On a machine's moving saddle, an upright steel plate 280 mm wide and 15 mm thick carries a bridge for cables. Take the face that it shares with the saddle plate's front as datum. A cable chain 200 mm wide ends on top of the bridge, centred 368 mm behind the datum, with two M8 screws 120 mm apart, both 120 mm to the right of the upright plate's middle; it loads the bridge with up to 200 N. Its lines must pass down into the bridge and forward to an end plate that begins 194 mm ahead. The chain's lower run passes beneath, 180 mm under the bridge's top. Four a year.

The bridge is both bracket and duct, so I fold it as an upturned channel from 5 mm S235. It is 290 mm wide, which lets it fit over the upright plate, and 684 mm long, from the end plate to 490 mm behind the datum. That covers the chain's whole width.

The skirts are 170 mm deep and clear the chain's lower run by 10 mm. They also make the bridge stiff: a flat 5 mm plate would sag about 5 mm under 200 N at 368 mm.

A 180 × 190 mm window in the top lets the lines down into the channel, where the skirts shield them. The two 9 mm holes for the chain's end lie close to one bend, which would pull them oval. They are drilled after folding; everything else is laser-cut in the flat.

The part in CadQuery (millimetres):

```python
"""Mast hood."""

import cadquery as cq

CLEAR = {8: 9}  # ISO 273
GRIND = 0.5
SHOULDER = 5 + GRIND
RAIL45_TOP = 60
RAIL35_TOP = 48
PAD_T = 25 - SHOULDER
DECK_T = 40 - 2 * GRIND
DECK_LOW = PAD_T + RAIL45_TOP
DECK_TOP = DECK_LOW + DECK_T
GUARD_R = 8
CHAIN_H, CHAIN_SCREW_X, CHAIN_SCREWS = 70, 60, 120
Y_CHAIN_Y, Y_CHAIN_MOVING = 250, 625
Z_CHAIN_R, Z_CHAIN_X = 200, 420
RISER_H = 110 - SHOULDER
Z_PAD_T = 20 - SHOULDER
MAST_X, MAST_W, MAST_SKIRT, MAST_T, MAST_BACK, MAST_END_T = 445, 290, 170, 5, 490, 8
RAM_DEPTH = 400
RAM_BACK = RAM_DEPTH / 2
RAM_Y = -(DECK_TOP + RISER_H + RAIL35_TOP + Z_PAD_T + RAM_BACK)
CHAIN_BOX_BACK = -235
Z_CHAIN_Y = CHAIN_BOX_BACK - CHAIN_H / 2 + Z_CHAIN_R
MAST_FACE = RAM_Y + Z_CHAIN_Y + Z_CHAIN_R + CHAIN_H / 2 + DECK_TOP

chain = Y_CHAIN_Y + DECK_TOP
front = MAST_FACE + MAST_END_T
length = MAST_BACK - front

inside = (
    cq.Workplane("XY", origin=(0, front, -MAST_SKIRT))
    .box(MAST_W - 2 * MAST_T, length, MAST_SKIRT - MAST_T, centered=(True, False, False))
    .edges("|Y and >Z")
    .fillet(GUARD_R)
)
window = (
    cq.Workplane("XY", origin=(Z_CHAIN_X - MAST_X, chain, 0))
    .rect(180, 190)
    .extrude(-MAST_T)
    .edges("|Z")
    .fillet(10)
)
screws = (
    cq.Workplane("XY", origin=(Y_CHAIN_MOVING - CHAIN_SCREW_X - MAST_X, chain, 0))
    .pushPoints([(0, -CHAIN_SCREWS / 2), (0, CHAIN_SCREWS / 2)])
    .circle(CLEAR[8] / 2)
    .extrude(-MAST_T)
)

hood = (
    cq.Workplane("XY", origin=(0, front, -MAST_SKIRT))
    .box(MAST_W, length, MAST_SKIRT, centered=(True, False, False))
    .edges("|Y and >Z")
    .fillet(GUARD_R + MAST_T)
    .cut(inside)
    .cut(window)
    .cut(screws)
)

result = hood
```
